- Job: joins a knee or elbow servo's output to the neighbouring limb of a walking robot.
- Datum: the servo's axis, midway between its two discs.
- Discs: 20 mm across, outer faces 50.8 mm apart, each with four M2 threads on a 14 mm circle and an M3 centre screw, whose 5.5 mm head stands 1.3 mm proud of the face. Only one disc drives.
- The servo case swings between the discs. It is 20 mm thick and its near end is 10 mm from the axis. A 3 mm cable sleeve loops round that end.
- The limb's next bracket has a flat web 24.5 mm from the axis, with an 8 mm centre hole and four 2.2 mm holes on a 14 mm circle, at 45° to the axis.
- Torque: 0.55 N m in long use, 1.67 N m at stall; 17 N along the limb.
- Quantity: four per robot, 4,000 a year.

A fork takes both discs and must slide over them, so its cheeks stand 51.1 mm apart, 0.15 mm clear on each side; the screws pull them shut. The heads of the centre screws would stand in its way, so these screws are driven once the fork is on, through an 8 mm hole in each cheek.

The case's near corners swing within 14.1 mm of the axis. The web's inner face is 23 mm away and its lips stay 22.4 mm away, which leaves at least 8 mm for the 3 mm sleeve.

One disc drives, so the web is twisted. At its reliefs it is 17.5 mm wide: in 1.5 mm 5052-H32 aluminium, 550 ÷ (17.5 × 1.5² ÷ 3) = 42 MPa at the long-use torque. Sheet of 1.0 mm would reach 94, close to yield. A stall gives 127 by this rough sum, past the shear yield of about 111 (0.577 × 193), so a jam makes the web's surface yield at the reliefs. The section yields right through only at 111 × 1.5² × (3 × 17.5 − 1.5) ÷ 6 = 2,120 N mm, against 1,670: it holds, but a jam needs testing for a lasting twist. Lips 5 mm high stiffen the web between the reliefs.

A press brake's usual 8 mm die needs a flange of nearly 6 mm, so a small press tool wipes up the 5 mm lips. The brake then bends the cheeks, with a punch 20 mm wide that passes between the lips. A multi-slide would make 4,000 in a few hours and not repay its tooling. The blank is laser cut and the finished yoke powder coated.

The part in CadQuery (millimetres):

```python
"""Link yoke."""

from math import cos, radians, sin
import cadquery as cq

T = 1.5  # load-bearing sheet; every inside bend radius is one thickness
FIT = 0.15  # play on each side of a fork; it takes the powder coat, and the screws spring the cheeks shut
M2_CLEAR = 2.4
M2_CLOSE = 2.2  # for 2 mm rivets
RELIEF = T  # beside a bend that ends inside its blank
HORN_PCD = 14
HORN_HOLE = 8
HORN_FACE = 25.4
HORN_HOLES = [(HORN_PCD / 2, 0), (0, HORN_PCD / 2), (-HORN_PCD / 2, 0), (0, -HORN_PCD / 2)]
YOKE_IN = HORN_FACE + FIT  # half the inside width of a yoke
YOKE_W, YOKE_REACH = 24, 23  # cheek width; axis to the inside of the web
WEB_LIP, WEB_LIPS = 5, 25  # a lip stiffens each long edge of the web: its height, and the width over both
RIVETS = [(HORN_PCD / 2 * cos(radians(turn)), HORN_PCD / 2 * sin(radians(turn))) for turn in range(45, 360, 90)]  # through this web and that of the limb's next bracket
WEB_SPARE_X = 13
WEB_HOLES = [(0, 0, HORN_HOLE), *[(x, y, M2_CLOSE) for x, y in RIVETS], *[(side * WEB_SPARE_X, 0, M2_CLEAR) for side in (-1, 1)]]


def fold(plane, edge, height, length):
    """A bend and its upright flange, in section on the plane: it leaves the web at edge and rises to height above the web's underside."""
    return (
        cq.Workplane(plane, origin=(0, 0, -YOKE_REACH - T))
        .moveTo(edge + T, height)
        .vLineTo(2 * T)
        .tangentArcPoint((-T, -T))
        .vLineTo(0)
        .threePointArc(
            (edge + 2 * T * sin(radians(45)), 2 * T * (1 - cos(radians(45)))),
            (edge + 2 * T, 2 * T),
        )
        .vLineTo(height)
        .close()
        .extrude(length / 2, both=True)
    )


def horn_cheek(width, edge):
    """A round-ended cheek from its bend up to its axis, with the horn's pattern: four M2 on a 14 mm circle."""
    end = (
        cq.Workplane("YZ", origin=(edge + T, 0, 0))
        .moveTo(width / 2, 0)
        .threePointArc((0, width / 2), (-width / 2, 0))
        .close()
        .extrude(T)
    )
    holes = (
        cq.Workplane("YZ")
        .circle(HORN_HOLE / 2)
        .pushPoints(HORN_HOLES)
        .circle(M2_CLEAR / 2)
        .extrude(edge + 3 * T)
    )
    return fold("XZ", edge, YOKE_REACH + T, width).union(end).cut(holes)


flat = YOKE_IN - T
root, half = WEB_LIPS / 2 - 2 * T, flat - RELIEF - 0.5
underside = cq.Workplane("XY", origin=(0, 0, -YOKE_REACH - T))

# web
web = underside.rect(2 * flat, YOKE_W).extrude(T)
for x, y, d in WEB_HOLES:
    web = web.cut(underside.moveTo(x, y).circle(d / 2).extrude(T))
web = web.cut(
    underside.rarray(1, 2 * root + YOKE_W, 1, 2).rect(2 * (half + RELIEF), YOKE_W).extrude(T)
)
web = web.cut(
    underside.rarray(2 * half + RELIEF, 2 * root, 2, 2).circle(RELIEF / 2).extrude(T)
)

# cheeks and lips
cheek = horn_cheek(YOKE_W, flat)
lip = fold("YZ", root, WEB_LIP, 2 * half)

result = (
    web.union(cheek)
    .union(cheek.mirror("YZ"))
    .union(lip)
    .union(lip.mirror("XZ"))
)
```
